Design the housing that joins upper arm and forearm of a 10 kg press robot. Datum: the forearm's roll axis, with the elbow axis 150 below and square to it; x points to the elbow motor.

- Elbow reducer: 130 pilot, face at x −30, twelve M6 on 145.
- Motor adapter: 94 pilot, face at x 26, eight M6 on 128.
- Ahead of the elbow axis: roll reducer, 80 pilot, face at 170, twelve M4 on 96; roll bearing, 120 outside, from 193 to 209; its clamping ring, sixteen M4 on 136, face at 196.
- Roll motor: on a slotted plate, four M5, face 110 ahead, which slides along x to tension the belt. Its shaft is at x 129.4, its pulley 37 across and goes in through the housing, its belt 122 to 131 ahead.
- Rear cover: four M4 on 86, 130 behind.
- Belt cover: seat 139 ahead, two M4 put through from behind.
- Elbow stop: four M8, 100 from the elbow axis, face at x −56. Its buffers meet the upper arm 102 from that axis, with 9.4 kN at the elbow's peak torque.
- Leads: M32 conduit fitting at x −62, 50 ahead; at x 56, an M16 socket for the roll motor, 48 behind, and a 22 grommet for the elbow motor, 74 behind.

Wiring for the wrist passes through. The elbow's peak torque is 960 N m. The whole 185 kg robot hangs from one M12 eye on top, 30 behind. Both pairs of coaxial seats must line up closely. Quantity: 400 a year.

Two axes square to each other, a belt and a cable room in one piece call for a cored casting. A356 keeps the weight at the end of the upper arm low, and at 400 a year a sand pattern pays. One core forms the tail and the belt case.

The tail is a tube of 116 outside with a 6 mm wall, open to the rear through a 70 mm hatch. The belt case tapers towards the motor, following the belt.

The roll bearing's 120 seat and the reducer's 80 pilot open to the same end, so both are ground in line; the elbow's 130 and 94 seats are treated likewise. A collar of 128 outside holds the bearing. It ends 0.5 mm short of the bearing's face, and the clamping ring stands 0.3 mm off the face at 196, so the ring presses on the bearing and not on the casting.

The eye screws into a boss of 34 with 23 mm of thread. The hanging robot puts 1.8 kN on it.

The part in CadQuery (millimetres):

```python
"""Elbow housing. J3 is the elbow axis, J4 the roll axis."""

import math
import cadquery as cq

ELBOW_OFFSET = 150
DRAFT = math.tan(math.radians(1.5))


def up(z, x=0, y=0):
    return cq.Plane((x, y, z), (1, 0, 0), (0, 0, 1))


def right(x, y=0, z=0):
    return cq.Plane((x, y, z), (0, 1, 0), (1, 0, 0))


def left(x, y=0, z=0):
    return cq.Plane((x, y, z), (0, -1, 0), (-1, 0, 0))


def ahead(h, x=0, z=0):
    """Looks toward -y, h in front of the origin."""
    return cq.Plane((x, -h, z), (1, 0, 0), (0, -1, 0))


def behind(h, x=0, z=0):
    return cq.Plane((x, -h, z), (-1, 0, 0), (0, 1, 0))


def polar(r, angle):
    return r * math.cos(math.radians(angle)), r * math.sin(math.radians(angle))


def ring(pcd, count, start=0):
    return [polar(pcd / 2, start + 360 * k / count) for k in range(count)]


def outline(points, plane):
    """A closed wire through points (u, v); a third number rounds that corner."""
    face = cq.Face.makeFromWires(cq.Wire.makePolygon([cq.Vector(*p[:2]) for p in points], close=True))
    for u, v, *radius in points:
        if radius:
            corner = min(face.Vertices(), key=lambda k: (k.Center() - cq.Vector(u, v)).Length)
            face = face.fillet2D(radius[0], [corner])
    return face.outerWire().moved(cq.Location(plane))


def turn(profile, plane=cq.Plane.XY()):
    """Revolves a profile of (radius, height) about the plane's normal."""
    section = cq.Plane(plane.origin, plane.xDir, plane.yDir * -1)
    return cq.Workplane(section).add(outline(profile, section)).toPending().revolve(360, (0, 0, 0), (0, 1, 0))


def rod(d, start, end, plane):
    return turn([(0, start), (d / 2, start), (d / 2, end), (0, end)], plane)


def prism(points, start, end, plane):
    base = cq.Workplane(plane).workplane(offset=start)
    return base.add(outline(points, base.plane)).toPending().extrude(end - start)


def box(u0, u1, v0, v1, r=None):
    return [(u, v, r) if r else (u, v) for u, v in ((u0, v0), (u1, v0), (u1, v1), (u0, v1))]


def blend(sections, ruled=False):
    return cq.Workplane(obj=cq.Solid.makeLoft(sections, ruled))


PITCH = {3: 0.5, 4: 0.7, 5: 0.8, 6: 1, 8: 1.25, 10: 1.5, 12: 1.75, 16: 1.5, 20: 1.5, 32: 1.5}
CLEAR = {3: 3.4, 4: 4.5, 5: 5.5, 6: 6.6, 8: 9, 10: 11, 16: 18}
POINT = math.tan(math.radians(20))  # cone of a 140 degree drill
LEAD_IN = 0.5
MILLED_FIT = 0.08  # clearance in a seat that is too wide for the boring head, and is finished with an end mill


def plain(plane, spots, d, depth, through=True):
    return plane, spots, d, depth, "plain", through


def tapped(plane, spots, m, depth, through=False):
    return plane, spots, m, depth, "tapped", through


def passing(plane, spots, m, depth):
    return plain(plane, spots, CLEAR[m], depth)


def zero_mark(plane, depth=4, through=False):
    """One of a pair across a joint: the pins of a gauge enter both only at the joint's zero."""
    return plain(plane, [(0, 0)], 3, depth, through)


def pilot_drill(d, depth, kind):
    """Diameter and full depth of the drill that goes first."""
    if kind == "tapped":
        return round(d - PITCH[d] + 0.001, 1), depth + 2 * PITCH[d]
    return d, depth


def drill(body, *patterns):
    for plane, spots, size, depth, kind, through in patterns:
        r, (d, deep) = size / 2, pilot_drill(size, depth, kind)
        floor = [(r, -depth - 0.2), (0, -depth - 0.2)] if through else [(r, -depth), (d / 2, -depth), (d / 2, -deep), (0, -deep - POINT * d / 2)]
        hole = turn([(0, 0.2), (r, 0.2), *dict.fromkeys(floor)]).val()
        body = body.cut(cq.Workplane(plane).pushPoints(spots).eachpoint(lambda spot: hole.moved(spot), True))
    return body


def bore(body, *seats):
    """Stepped bores; every step has a lead-in."""
    for plane, steps in seats:  # steps: (diameter, depth), the widest first
        profile, top = [(0, 0.2), (steps[0][0] / 2 + LEAD_IN, 0.2)], 0
        for d, depth in steps:
            profile += [(d / 2 + LEAD_IN, -top), (d / 2, -top - LEAD_IN), (d / 2, -depth)]
            top = depth
        body = body.cut(turn([*profile, (0, -top)], plane))
    return body


J3_LUG_X, J3_LUG_WIDE = -66, 20  # a lug of the upper arm, which swings between two buffers on the elbow's stop: where it meets them, and the buffers' size along the axis
ROLL_D = 146
NECK_END = 196
COVE_R = 104
CASE_FRONT, CASE_REAR, CASE_R, CASE_TIP, CASE_TIP_H = 150, 110, 76, 168, 35
TAIL_D, TAIL_END, TAIL_EDGE = 116, -130, 8
ELBOW_D, ELBOW_LEFT, ELBOW_RIGHT = 180, -50, 34


def elbow_skin():
    brackets = []
    for x, r, rib in ((ELBOW_LEFT, ELBOW_D / 2 - 1.5, 124), (0, ELBOW_D / 2, 127), (8, ELBOW_D / 2 - 0.5, 126), (ELBOW_RIGHT, ELBOW_D / 2 - 8, 116)):
        a, b, c = ((y, z - ELBOW_OFFSET) for y, z in (polar(r, 186), polar(r, 270), polar(r, 20)))
        top, rear = (-rib - 12, -25), (r - 38, -22)
        brackets.append(
            cq.Workplane(right(x))
            .moveTo(*top)
            .spline([(-r - 13 - (rib - r - 34) / 3, -100), a], includeCurrent=True)
            .threePointArc(b, c)
            .lineTo(*rear)
            .close()
            .val()
        )
    # the web is sunk between its two ribs
    web = blend([outline([(-70 - d, -145), (-83 - d, -100), (-110 - d, -15), (28 + d, -15), (68 + d, -135)], right(x)) for x, d in ((0, 0), (ELBOW_RIGHT + 1, 3))])
    web = web.cut(turn([(0, -20), (ELBOW_D / 2 - 3, -20), (ELBOW_D / 2 - 10, 40), (0, 40)], right(0, 0, -ELBOW_OFFSET)))
    side = (
        cq.Workplane("XY")
        .moveTo(ROLL_D / 2, -NECK_END)
        .lineTo(0, -NECK_END)
        .lineTo(0, -TAIL_END)
        .lineTo(TAIL_D / 2 - TAIL_EDGE, -TAIL_END)
        .tangentArcPoint((TAIL_D / 2, -TAIL_END - TAIL_EDGE), relative=False)
        .lineTo(TAIL_D / 2, -CASE_REAR + 5)
        .lineTo(CASE_R - 4, -CASE_REAR - 1)
        .lineTo(CASE_R + 1, -CASE_REAR - 6)
        .lineTo(CASE_R + 1, -CASE_FRONT + 4)
        .spline([(75, -172), (ROLL_D / 2, -NECK_END)], tangents=[(0, -1), (0, -1)], includeCurrent=True)
        .close()
        .revolve(360, (0, 0, 0), (0, 1, 0))
    )
    rows = ((0, CASE_R - 2, 3.4, -5), (20, CASE_R - 3, 3, -4.5), (CASE_TIP - 3, CASE_TIP_H + 1, 0, -1.5), (CASE_TIP, CASE_TIP_H - 2, -2.5, 2.5))
    case = blend([outline(box(-CASE_FRONT - front, -CASE_REAR - rear, -z, z, 5), right(x)) for x, z, front, rear in rows], ruled=True)
    # cove between the belt case and the neck
    cove = (
        cq.Workplane("XY")
        .moveTo(74, -178)
        .lineTo(60, -178)
        .lineTo(60, -147)
        .lineTo(COVE_R, -147)
        .lineTo(COVE_R, -150.8)
        .radiusArc((74, -178), -33)
        .close()
        .revolve(360, (0, 0, 0), (0, 1, 0))
        .intersect(blend([outline([(20, -z), (120, 25.5 - z), (120, z - 25.5), (20, z)], ahead(h)) for h, z in ((146, 72.5), (180, 62))]))
    )
    return blend(brackets, ruled=True).cut(web).union(side).union(case).union(cove)


RV3_OD, RV3_BODY, RV3_LENGTH, RV3_OVER = 159, 130, 66, 43
RV3_PCD, RV3_COUNT, RV3_M = 145, 12, 6
RV3_AT = -73
GROOVE_W = 2.8
GROOVE_DEPTH = 1.55


def flipped(source, target, spots):
    """Spots of one plane as another, parallel one sees them."""
    seen = [target.toLocalCoords(source.toWorldCoords(spot)) for spot in spots]
    return [(round(p.x, 3), round(p.y, 3)) for p in seen]


SW25_OD, SW25_PCD, SW25_COUNT, SW25_PILOT = 107, 96, 12, 80
SMALL_PILOT = 50
ROLL_CENTRES = 129.37
GROMMET_D = 22
ELBOW = lambda x: right(x, 0, -ELBOW_OFFSET)
J3_OUT, J3_SEAT = left(ELBOW_LEFT, 0, -ELBOW_OFFSET), RV3_AT + RV3_OVER
ADAPTER_D = 146
ADAPTER_SEAT = 26
ADAPTER_PCD = 128
ADAPTER_PILOT = 94
ROLL_SEAT, BELT_ROOM, MOTOR_PAD = 170, (119, 144), 88
CROSSED_D, CROSSED_W = 120, 16
CROSSED_AT, RING_SCREWS = NECK_END - 3, ring(136, 16, 11.25)  # the bearing of J4 and the screws of its ring
COLLAR_D, COLLAR_END = 128, CROSSED_AT + CROSSED_W - 0.5  # holds that bearing, in a seat that is ground in line with the reducer's
BELT_COVER_AT = 139
BELT_COVER_R = COVE_R + 1
BELT_COVER_U = -9
BELT_COVER_SCREWS = [(ROLL_CENTRES + BELT_COVER_U, z) for z in (-40, 40)]
STOP_SEAT = J3_LUG_X + J3_LUG_WIDE / 2
STOP_RADII, STOP_PAD_ENDS = (88, 112), (97, 154)  # of the pad that the stop is screwed to
STOP_SCREWS = [polar(sum(STOP_RADII) / 2, 105 + 14 * k) for k in range(4)]
VALVE_SCREWS = [(0, 65), (0, 105)]  # for the bracket of the gripper's valve
CRANE_PLANE, CRANE_BOSS, CRANE_DEPTH = up(TAIL_D / 2 + 3, 0, 30), 34, 23
ROLL_PLATE_SCREWS, OUTLET3 = [(u, side * v) for u, v in ((-26, 38.5), (8, 36)) for side in (1, -1)], behind(-89.8, 4, -ELBOW_OFFSET)
TAIL_PCD = 86
TAIL_HATCH = 70
TAIL_GLAND, TAIL_GLAND_D, TAIL_GLAND_FACE, TAIL_PANEL = 50, 46, -62, (30, 92, 18)
PANEL_RECESS = (TAIL_PANEL[0] + 4, TAIL_PANEL[1] - 4, 4 - TAIL_PANEL[2], TAIL_PANEL[2] - 4, 6.5)
ELBOW_HOLES = dict(
    case=tapped(left(J3_SEAT, 0, -ELBOW_OFFSET), flipped(ELBOW(0), J3_OUT, ring(RV3_PCD, RV3_COUNT, 15)), RV3_M, 16),
    adapter=tapped(ELBOW(ADAPTER_SEAT), ring(ADAPTER_PCD, 8, 22.5), 6, 13),
    leads=plain(right(TAIL_D / 2 - 2, 74), [(0, 0)], GROMMET_D, 11),
    socket=tapped(right(TAIL_D / 2 - 2, 48), [(0, 0)], 16, 11, True),  # the J4 motor plugs in here
    gland=tapped(left(TAIL_GLAND_FACE, -TAIL_GLAND), [(0, 0)], 32, 14, True),
    roll=tapped(ahead(ROLL_SEAT), ring(SW25_PCD, SW25_COUNT, 180 / SW25_COUNT), 4, 9),
    plate=tapped(behind(CASE_REAR, ROLL_CENTRES), [(-u, v) for u, v in ROLL_PLATE_SCREWS], 5, 12),
    duct=plain(OUTLET3, [(0, 0)], 5, 44),
    outlet=tapped(OUTLET3, [(0, 0)], 6, 9),
    cover=tapped(behind(TAIL_END), ring(TAIL_PCD, 4, 45), 4, 10, True),
    ring=tapped(ahead(NECK_END), RING_SCREWS, 4, 10.5),
    belt_cover=passing(behind(CASE_REAR), [(-x, z) for x, z in BELT_COVER_SCREWS], 4, BELT_COVER_AT - CASE_REAR),
    stop=tapped(left(STOP_SEAT, 0, -ELBOW_OFFSET), flipped(ELBOW(0), J3_OUT, STOP_SCREWS), 8, 16),
    valve=tapped(up(TAIL_D / 2), VALVE_SCREWS, 6, 9),
    crane=tapped(CRANE_PLANE, [(0, 0)], 12, CRANE_DEPTH, True),
    zero=zero_mark(behind(1.3 - ELBOW_D / 2, ELBOW_LEFT + 8, -ELBOW_OFFSET)),
)
ELBOW_SEATS = dict(
    reducer=(J3_OUT, [(RV3_OD + 1, J3_SEAT - ELBOW_LEFT), (RV3_BODY, RV3_AT + RV3_LENGTH + 1 - ELBOW_LEFT), (ADAPTER_PILOT, ADAPTER_SEAT - ELBOW_LEFT + 1)]),
    adapter=(ELBOW(ELBOW_RIGHT), [(ADAPTER_D + 0.6, ELBOW_RIGHT - ADAPTER_SEAT), (ADAPTER_PILOT + 2 * GROOVE_W, ELBOW_RIGHT - ADAPTER_SEAT + GROOVE_DEPTH),
                                  (ADAPTER_PILOT, ELBOW_RIGHT - ADAPTER_SEAT + 4)]),
    roll=(ahead(COLLAR_END), [(CROSSED_D, COLLAR_END - CROSSED_AT), (SW25_OD + 3, COLLAR_END - ROLL_SEAT), (SW25_PILOT, COLLAR_END - CASE_FRONT + 1)]),
    motor=(behind(CASE_REAR, ROLL_CENTRES), [(SMALL_PILOT, BELT_ROOM[0] - CASE_REAR + 1)]),
)


def elbow_room():
    wall = TAIL_D / 2 - 6
    room = turn([(0, TAIL_END - 5), (TAIL_HATCH / 2, TAIL_END - 5), (TAIL_HATCH / 2, TAIL_END + 10), (wall, TAIL_END + 10, 3), (wall, 114), (68, 121, 4), (68, CASE_FRONT, 4), (0, CASE_FRONT)], ahead(0))
    room = room.union(prism([(28, -61), (CASE_TIP - 7, -29, 5), (CASE_TIP - 7, 29, 5), (28, 61)], *BELT_ROOM, ahead(0)))
    for x, z in BELT_COVER_SCREWS:
        room = room.cut(rod(11, CASE_REAR, CASE_FRONT, ahead(0, x, z)))
    for x, y in VALVE_SCREWS:
        room = room.cut(rod(16, wall - 9, wall + 3, up(0, x, y)))
    return (
        room.cut(rod(CRANE_BOSS - 6, -CRANE_DEPTH, 0, CRANE_PLANE))
        .cut(rod(50, -70, TAIL_GLAND_FACE + 14, right(0, -TAIL_GLAND)))
        .cut(prism(box(TAIL_PANEL[0] - 4, TAIL_PANEL[1] + 4, -TAIL_PANEL[2] - 4, TAIL_PANEL[2] + 4, 6), TAIL_D / 2 - 13, 70, right(0)))
    )


def stop_pad(x):
    """A section of the pad under the J3 stop."""
    d, (a, b) = (ELBOW_LEFT - x) * DRAFT, STOP_PAD_ENDS
    inner, outer = ([polar(r, angle) for angle in (a + 0.6 * d, (a + b) / 2, b - 0.6 * d)] for r in (STOP_RADII[0] + d, STOP_RADII[1] - d))
    return (
        cq.Workplane(ELBOW(x))
        .moveTo(*inner[0])
        .threePointArc(inner[1], inner[2])
        .lineTo(*outer[2])
        .threePointArc(outer[1], outer[0])
        .close()
        .val()
    )


def elbow_outside():
    return (
        elbow_skin()
        .union(turn([(0, 0), (TAIL_GLAND_D / 2, 0), (TAIL_GLAND_D / 2 + 1, -14), (0, -14)], left(TAIL_GLAND_FACE, -TAIL_GLAND)))
        .union(blend([outline(box(TAIL_PANEL[0] - d, TAIL_PANEL[1] + d, -TAIL_PANEL[2] - d, TAIL_PANEL[2] + d, 7), right(x)) for x, d in ((TAIL_D / 2 + 2, 0), (TAIL_D / 2 - 10, 1))]))
        .union(blend([stop_pad(ELBOW_LEFT + 2), stop_pad(STOP_SEAT)]))
        .union(rod(CRANE_BOSS, -8, 0, CRANE_PLANE))
        .union(rod(COLLAR_D - MILLED_FIT, NECK_END, COLLAR_END, ahead(0)))
    )


housing = (
    elbow_outside()
    .cut(elbow_room())
    .cut(prism(box(MOTOR_PAD, 180, -70, 70), 90, CASE_REAR, ahead(0)))
    .cut(prism(box(*PANEL_RECESS), TAIL_D / 2 - 2, 70, right(0)))
)
# the belt case is open beyond the cove
opening = prism(box(70, 180, -70, 70), BELT_COVER_AT, CASE_FRONT + 10, ahead(0)).cut(rod(2 * BELT_COVER_R, CASE_REAR, NECK_END, ahead(0)))
housing = housing.cut(opening)
housing = bore(housing, *ELBOW_SEATS.values())
housing = drill(housing, *ELBOW_HOLES.values())

result = housing
```
